The lift cylinder of a pallet truck pushes up under a cross beam, and this lug is one of the two that pass its force on. Take the pin's centre as datum. The beam's flat underside is 43 mm above it. The beam is 60 mm deep fore and aft, its corners are rounded to 10 mm, and its middle lies 13 mm forward of the pin.

The cylinder's eye is 20 mm wide and runs in a 22 mm gap between the lugs, on a 20 mm pin that stands still in them. At relief pressure the cylinder gives 20 kN, straight up, shared by both. A wall passes 43 mm behind the pin, so stay within 28 mm of the pin on that side. The two holes must line up in the finished carriage. We build 600 a year.

This lug is pressed against its beam, so the force itself is easy; the 13 mm offset is what bends it. Each lug takes 10 kN. I use 12 mm S355 plate with a foot of 47 mm under the beam, which leaves 7 mm to the beam's front face and 6 mm to its rear face for the weld. The beam's flat is 40 mm wide, so the foot's ends stand up to 0.8 mm off its rounded corners, and the weld fills that. At the foot, 10 kN over 564 mm² is 18 MPa, and 126 N·m of bending about its middle, 12.6 mm forward of the pin, adds 29 MPa.

The eye has a radius of 22 mm, inside the 28 mm allowed towards the wall, and the sides run almost straight from eye to foot. The pin bears at 42 MPa on the bare plate.

The outline is laser-cut. The 20 mm hole is reamed through both lugs after the carriage is welded, and its mouths are chamfered 0.5 mm.

CAD program (CadQuery, mm):

```python
"""Beam lug. The origin is the pin's centre; the lug is drawn lying down, with the beam towards -Y and forward towards -Z."""

import math
import cadquery as cq

DUCT = 25
FACE, FACE_T, FRAME_T = -96, 2, 8  # the carriage's face, towards the pallet
FRAME_BACK = FACE + FACE_T + FRAME_T
RIM_BACK = -26
PIN = 20
LUG = 12
PIVOT_Y = -43
CARRIAGE_BEAM = (RIM_BACK - FRAME_BACK, 60, 5, DUCT)


def polar(r, angle):
    return r * math.cos(math.radians(angle)), r * math.sin(math.radians(angle))


def lever(*eyes):
    """The outline round eyes (u, v, radius), given anticlockwise."""
    ways = [math.degrees(math.atan2(b[1] - a[1], b[0] - a[0]) - math.acos((a[2] - b[2]) / math.dist(a[:2], b[:2]))) for a, b in zip(eyes, eyes[1:] + eyes[:1])]

    def on(eye, angle):
        u, v = polar(eye[2], angle)
        return eye[0] + u, eye[1] + v

    outline = cq.Workplane("YZ").moveTo(*on(eyes[0], ways[-1]))
    for k, eye in enumerate(eyes):
        sweep = (ways[k] - ways[k - 1]) % 360
        outline = outline.threePointArc(on(eye, ways[k] - sweep / 2), on(eye, ways[k]))
        outline = outline.lineTo(*on(eyes[(k + 1) % len(eyes)], ways[k]))
    return outline.close()


def lead_in(piece, *diameters, size=0.5):
    """Chamfers both mouths of the bores of these diameters."""
    return (
        piece.edges("%CIRCLE")
        .filter(lambda e: e.IsClosed() and any(abs(2 * e.radius() - d) < 0.01 for d in diameters))
        .chamfer(size)
    )


reach = -PIVOT_Y
base = CARRIAGE_BEAM[0] - 14
aside = FRAME_BACK + CARRIAGE_BEAM[0] / 2 - PIVOT_Y

beyond = (
    cq.Workplane("YZ")
    .center(-reach - base / 2, aside)
    .rect(base, 2 * base)
    .extrude(LUG / 2, both=True)
)
piece = (
    lever((0, 0, 22), (-reach, aside, base / 2))
    .extrude(LUG / 2, both=True)
    .cut(beyond)
    .faces(">X")
    .workplane(origin=(0, 0, 0))
    .hole(PIN)
)

result = lead_in(piece, PIN)
```
